In an 80:1 harmonic reducer this fixed internal gear takes the reaction of the output torque, 15 Nm steady and 55 Nm for a moment. The datum is the housing face that it bolts to. Below it the housing has a 49.5 mm seat, 5.5 mm deep, where grease must be sealed in. A flexible cup with 160 double-arc teeth of module 0.27, 43.6 mm over the tips, turns inside, its tooth band 1 to 6 mm above the datum and its wall 42.2 mm across below that. A wave generator lifts the cup 0.27 mm on its long axis and draws it in as much on the short one. On top, a motor adapter centres on a 49.5 mm pilot, 2 mm high. Ten M3 bolts pass through on a 56 mm circle; five M2 screws sit midway between them, heads sunk. Room: 62 mm across, like the housing, and 10 mm above the datum. Yearly need: 3,000.

For 80:1 with 160 teeth on the cup, the ring needs two more: 162, on a 43.74 mm pitch circle. With tips at 43.34 mm the teeth overlap 0.4 mm on the long axis and clear by 0.14 mm on the short one.

Pearlitic ductile iron suits it, because the graphite helps against a steel cup. It is turned from cast tube, and a broach cuts all the gaps together. The teeth are 5.5 mm wide, from 1 mm above the datum to the top, so they cover the band, less a 0.3 mm lead-in. A 4.5 mm flange and the 2 mm pilot make up the 6.5 mm above the datum, and leave 2.3 mm of iron under the M2 heads.

Any offset between the gears shows as uneven mesh. Spigot, joint face and pilot are therefore ground last, in one holding centred by the teeth, with 0.005 mm of play in the housing. A groove in the spigot holds a 48 x 1 mm O-ring, squeezed by a quarter. Below the teeth the bore opens to 45 mm, clear of the flexing cup.

The part in CadQuery (millimetres):

```python
"""Circular spline. z = 0 is the free end of the spigot, so the housing face is at z = 5; z rises toward the motor."""

from math import asin, cos, degrees, pi, radians, sin
import cadquery as cq

EDGE = 0.3  # chamfer on rims, pilots and seats
BREAK = 0.15  # chamfer on hole mouths
UNDERCUT = 0.3  # grinding relief at shoulders
MODULE = 0.27
CUP_TEETH = 160
RING_TEETH = CUP_TEETH + 2
PRESSURE_ANGLE, TIP_ARC, FOOT_ARC, TIP_ROUND = 20, 2, 3.5, 0.08  # double-arc flanks with rounded tips and roots
ADDENDUM, TIP_FLANK, FOOT_FLANK = 0.2, 0.16, 0.22  # from the pitch line to the tip, and to the ends of the two arcs
THINNING = 0.001
RING_PITCH_R = MODULE * RING_TEETH / 2
RING_TIP_R = RING_PITCH_R - ADDENDUM
BODY_D = 62
PILOT_D, FLANGE_T = 49.5, 4.5
PILOT_H, PILOT_RELIEF_W = 2, 0.5
BOLT_CIRCLE, BOLTS, BOLT_HOLE = 56, 10, 3.5
BODY_SCREWS, BODY_SCREW_ANGLE = 5, 92
BOLT_ANGLE = BODY_SCREW_ANGLE + 180 / BOLTS
BODY_SCREW_HOLE = 2.4
BODY_SINK_D, BODY_SINK_H = 4.4, 2.2
SPIGOT_SEAT_D, SPIGOT_H, SPIGOT_PLAY = 49.5, 5, 0.005  # ground true to the teeth, and paired with its seat
SPIGOT_D = SPIGOT_SEAT_D - SPIGOT_PLAY
SPLINE_H = SPIGOT_H + FLANGE_T + PILOT_H
RING_TEETH_W = 5.5
CUP_ROOM_D = 45
ORING_BORE, ORING_CORD, ORING_GROOVE_W, ORING_Z = 48, 1, 1.4, 1.6
RELIEF_W = 1
CAM_ANGLE = 6


def polar(r, angle):
    return r * cos(radians(angle)), r * sin(radians(angle))


def arc_end(start, heading, radius, turn):
    """The end of an arc that leaves start along heading and turns clockwise."""
    to_center = polar(radius, heading - 90)
    from_center = polar(radius, heading + 90 - turn)
    return start[0] + to_center[0] + from_center[0], start[1] + to_center[1] + from_center[1]


def tooth_gap(teeth):
    """The outline of the gap on +x between inner teeth, with a tip round, a convex and a concave arc on each flank, and a round root."""
    def turn(arc, height):
        return degrees(asin(sin(radians(PRESSURE_ANGLE)) + height / arc)) - PRESSURE_ANGLE

    pitch_r = MODULE * teeth / 2
    on_pitch = polar(pitch_r, degrees((pi * MODULE / 2 + THINNING) / 2 / pitch_r))
    to_foot = 180 / teeth - PRESSURE_ANGLE
    to_tip = to_foot + 180
    tip_turn = turn(TIP_ARC, TIP_FLANK)
    tip = arc_end(on_pitch, to_tip, TIP_ARC, tip_turn)
    top = arc_end(tip, to_tip - tip_turn, TIP_ROUND, 90 - PRESSURE_ANGLE - tip_turn)
    foot = arc_end(on_pitch, to_foot, FOOT_ARC, turn(FOOT_ARC, FOOT_FLANK))
    return (
        cq.Workplane("XY")
        .moveTo(*top)
        .radiusArc(tip, -TIP_ROUND)
        .radiusArc(on_pitch, -TIP_ARC)
        .radiusArc(foot, FOOT_ARC)
        .tangentArcPoint((foot[0], -foot[1]), relative=False)
        .radiusArc((on_pitch[0], -on_pitch[1]), FOOT_ARC)
        .radiusArc((tip[0], -tip[1]), -TIP_ARC)
        .radiusArc((top[0], -top[1]), -TIP_ROUND)
        .close()
    )


def grinding_relief(d, z, width=RELIEF_W):
    """The grinding relief where a ground diameter meets a shoulder, with its middle at z."""
    return cq.Workplane("XZ").moveTo(d / 2, z).rect(2 * UNDERCUT, width).revolve()


face_z, teeth_z = SPIGOT_H + FLANGE_T, SPLINE_H - RING_TEETH_W
spline = (
    cq.Workplane("XY")
    .circle(SPIGOT_D / 2).extrude(SPIGOT_H)
    .faces(">Z").workplane().circle(BODY_D / 2).extrude(FLANGE_T)
    .faces(">Z").workplane().circle(PILOT_D / 2).extrude(PILOT_H)
    .edges(cq.selectors.RadiusNthSelector(-1)).chamfer(EDGE)
    .faces("<Z or >Z").edges().chamfer(EDGE)
)

# room for the cup, lead-in of the teeth, tooth tips
bore = (
    cq.Workplane("XZ")
    .polyline([(0, 0), (CUP_ROOM_D / 2, 0), (CUP_ROOM_D / 2, teeth_z), (RING_TIP_R + EDGE, teeth_z),
               (RING_TIP_R, teeth_z + EDGE), (RING_TIP_R, SPLINE_H), (0, SPLINE_H)])
    .close()
    .revolve()
)
# O-ring groove
oring_groove = (
    cq.Workplane("XZ")
    .moveTo((ORING_BORE + ORING_CORD) / 2, ORING_Z)
    .rect(ORING_CORD, ORING_GROOVE_W)
    .revolve()
)
spline = (
    spline.cut(bore)
    .cut(grinding_relief(SPIGOT_D, SPIGOT_H - RELIEF_W / 2))
    .cut(grinding_relief(PILOT_D, face_z + PILOT_RELIEF_W / 2, PILOT_RELIEF_W))
    .cut(oring_groove)
)

flange_face = cq.Workplane("XY", origin=(0, 0, face_z))
spline = (
    spline.copyWorkplane(flange_face)
    .polarArray(BOLT_CIRCLE / 2, BOLT_ANGLE, 360, BOLTS)
    .cskHole(BOLT_HOLE, BOLT_HOLE + 2 * BREAK, 90)
    .copyWorkplane(flange_face)
    .polarArray(BOLT_CIRCLE / 2, BODY_SCREW_ANGLE, 360, BODY_SCREWS)
    .cboreHole(BODY_SCREW_HOLE, BODY_SINK_D, BODY_SINK_H)
)

gap = tooth_gap(RING_TEETH).extrude(SPLINE_H).val()
gaps = cq.Workplane("XY").polarArray(0, CAM_ANGLE, 360, RING_TEETH).eachpoint(lambda loc: gap.moved(loc))
spline = spline.cut(gaps)

result = spline
```
